Two flat covers close the front and back of a weatherproof instrument head, and each needs a seal against rain. Datum: the middle of the cover's lower edge.

The cover is 3 mm aluminium, 212 wide and 172 high. Twelve M4 screws hold it: at x = ±100 at heights 16, 63, 110 and 157, and at x = ±24.5 and ±73.5 at height 7.5.

The frame behind offers a land 15 mm high along the bottom. At the sides it runs from x = 91 to 106, but above 151 mm only from 96 to 106. The top edge has no land; it is closed later with sealant.

The joint stands in sun and rain for years and is opened now and then for service. 50 a year.

With no land along the top, the gasket is a U, open upward, and the sealant takes over there. The legs are 10 mm wide, from 96 to 106, because that is all the frame offers near the top; one width all the way keeps the outline simple. The foot uses the full 15 mm.

EPDM stands sun and rain. A solid sheet, even a soft one of 40 Shore A, 1 mm thick and pressed to 0.8, would need far too much force for that 20 per cent squeeze: solid rubber keeps its volume, and a strip 10 to 15 times as wide as it is thick can hardly bulge. With its faces held by friction it would take about 9 MPa in the legs and 20 in the foot, which is 4 and 14 kN a screw, and a stainless M4 gives about 3. The 3 mm cover would bow between screws almost 50 mm apart and could let rain in.

So the sheet is soft closed-cell EPDM sponge, 1.5 mm thick, with the screws turned evenly and only until it is pressed to 0.8. That is 0.7 mm, one turn of each M4 from where the cover first touches the sponge. It takes some 0.15 MPa, or about 100 N a screw, which hardly bends the cover.

The holes are 4.5 mm, clear of the M4 screws. In the legs they leave 1.75 mm of rubber on the inner side and 3.75 on the outer, where the rain is.

The shape is flat, so it is simply cut from sheet.

The model, in FreeCAD:

```python
"""Cover gasket."""

import FreeCAD as App
import Part
from FreeCAD import Vector

CLEAR = {2: 2.4, 3: 3.4, 4: 4.5, 5: 5.5, 6: 6.6, 8: 9.0}
HEAD_W = 212
WALL = 15
INNER = HEAD_W / 2 - WALL
COVER_H = 172
COVER_SIDE_X, COVER_SIDE_FIRST, COVER_SIDE_PITCH, COVER_FOOT_PITCH = 100, 16, 47, 49
GASKET_T = 1.5  # soft closed-cell EPDM sponge, drawn free; the screws press it to 0.8
LEDGE = 5
COVER_ROWS = [COVER_SIDE_FIRST + k * COVER_SIDE_PITCH for k in range(4)]
COVER_COLUMNS = [(k - 1.5) * COVER_FOOT_PITCH for k in range(4)]
COVER_SCREWS = [(x, y) for x in (-COVER_SIDE_X, COVER_SIDE_X) for y in COVER_ROWS] + [(x, WALL / 2) for x in COVER_COLUMNS]

gasket = Part.makeBox(HEAD_W, COVER_H, GASKET_T, Vector(-HEAD_W / 2, 0, 0))
opening = Part.makeBox(2 * (INNER + LEDGE), COVER_H, GASKET_T, Vector(-(INNER + LEDGE), WALL, 0))
gasket = gasket.cut(opening)
for x, y in COVER_SCREWS:
    gasket = gasket.cut(Part.makeCylinder(CLEAR[4] / 2, GASKET_T, Vector(x, y, 0)))

result = gasket
Part.show(result)
```
